The glue valve of a dispensing robot hangs in two clamp rings. Your part joins these rings to the tool plate of the vertical axis and keeps the needle in place when valves are changed.

Heights count from the underside of the lower ring, sideways sizes from the needle's axis. The lower ring is 12 mm high and 18 mm wide at its back, with M3 threads at ±4.5, height 6. The upper ring runs from 69 to 85 mm, is 30 mm wide, with M3 threads at ±11, height 77. Their backs lie 20 mm behind the needle's axis.

The tool plate's face lies 28 mm behind that axis and begins at height 27. It has M4 threads at heights 41 and 59, and two 4 mm dowels at 33 and 77 that stand out 5 mm. If the needle hits something, it is pushed with 125 N at its tip, 28 mm below the datum. 300 are needed each year.

The two faces lie 8 mm apart, so this is an 8 mm bar, 85 mm high. Its width follows the rings: 18 mm at the bottom and 30 mm at the top, with a rounded taper between.

The free end below the tool plate is the weak place. A push of 125 N at the tip loads the lower ring with 125 x 105 / 71 = 185 N, 21 mm below the plate's edge. Even at the narrow width that is 3,885 / (18 x 8² / 6) = 20 MPa, so 6061-T6 is ample.

The rings are screwed on from behind with countersunk M3, whose heads end flush, so the bar lies flat on the tool plate. The two M4 go in from the front, between the rings, with heads sunk 3.8 mm. For the dowels the back has a blind hole and a blind slot, 5.8 mm deep; the slot points at the hole and forgives an error in their distance. All of it is milled from plate in two set-ups, then anodised.

The model, in OpenSCAD:

```openscad
/* Holder bar. The underside of the lower ring, height 0 in the brief, is at z = 461 here; y = 0 is the bar's front, 20 mm behind the needle's axis, and +y points to the tool plate. */

$fn = 96;
eps = 0.01;

CLEARANCE_M3 = 3.4;
CLEARANCE_M4 = 4.5;
COUNTERBORE_M4 = 7.8;
SLIP = 0.02;
DOWEL_OUT = 5;
DOWEL_SEAT = DOWEL_OUT + 0.8;  // the depth of a blind hole or slot for its free end
DOWEL_SLOT = 1;  // the second dowel of a pair stands in a slot that is this much longer than wide
DOWEL_D = 4;
HOLDER_T = 8;
HOLDER_HALF = 15;
HOLDER_TAPER = [477, 492];
HOLDER_TAPER_R = 8;
HOLDER_SCREW_Z = [502, 520];
HOLDER_DOWEL_Z = [494, 538];

UPPER_Z = 530;
UPPER_H = 16;
UPPER_SCREW = 11;
LOWER_Z = 461;
LOWER_H = 12;
LOWER_HALF = 9;
LOWER_SCREW = 4.5;

low = LOWER_Z;
high = UPPER_Z + UPPER_H;
neck = LOWER_HALF;

// Places on the front and back faces, their z pointing out of the bar.
module on_front(x, z) {
    translate([x, 0, z]) rotate([90, 0, 0]) children();
}

module on_back(x, z) {
    translate([x, HOLDER_T, z]) rotate([-90, 0, 0]) children();
}

function arc(centre, r, from, to, steps = 16) =
    [for (i = [0:steps])
        let (a = from + (to - from) * i / steps)
        centre + r * [cos(a), sin(a)]];

module half_outline() {
    r = HOLDER_TAPER_R;
    turn = atan2(HOLDER_HALF - neck, HOLDER_TAPER[1] - HOLDER_TAPER[0]);
    tangent = r * tan(turn / 2);
    polygon(concat(
        [[-eps, low], [neck, low]],
        arc([neck + r, HOLDER_TAPER[0] - tangent], r, 180, 180 - turn),
        arc([HOLDER_HALF - r, HOLDER_TAPER[1] + tangent], r, -turn, 0),
        [[HOLDER_HALF, high], [-eps, high]]
    ));
}

module bar() {
    translate([0, HOLDER_T, 0]) rotate([90, 0, 0])
        linear_extrude(HOLDER_T) {
            half_outline();
            mirror([1, 0]) half_outline();
        }
}

module drill(d, depth) {
    translate([0, 0, -depth]) cylinder(d = d, h = depth + eps);
}

// A blind H7 seat for a pin; it ends in the drill's point.
module ream(d, depth) {
    rotate_extrude()
        polygon([[0, eps], [d / 2, eps], [d / 2, -depth], [0, -depth - 0.3 * d]]);
}

// The slot points at the hole, and takes up the error in their distance.
module dowel_slot(d, depth) {
    hull()
        for (y = [-DOWEL_SLOT / 2, DOWEL_SLOT / 2])
            translate([0, y, 0]) drill(d, depth);
}

module counterbore(d, head, depth, sink) {
    drill(d, depth + eps);
    drill(head, sink);
}

module countersink(m, d, depth) {
    size = (2.24 * m - d) / 2;
    drill(d, depth + eps);
    translate([0, 0, -size])
        cylinder(r1 = d / 2, r2 = d / 2 + size + eps, h = size + eps);
}

difference() {
    bar();

    for (z = HOLDER_SCREW_Z)
        on_front(0, z) counterbore(CLEARANCE_M4, COUNTERBORE_M4, HOLDER_T, 3.8);

    for (side = [-1, 1]) {
        on_back(side * UPPER_SCREW, UPPER_Z + UPPER_H / 2)
            countersink(3, CLEARANCE_M3, HOLDER_T);
        on_back(side * LOWER_SCREW, LOWER_Z + LOWER_H / 2)
            countersink(3, CLEARANCE_M3, HOLDER_T);
    }

    on_back(0, HOLDER_DOWEL_Z[0]) ream(DOWEL_D + SLIP, DOWEL_SEAT);
    on_back(0, HOLDER_DOWEL_Z[1]) dowel_slot(DOWEL_D + SLIP, DOWEL_SEAT);
}
```
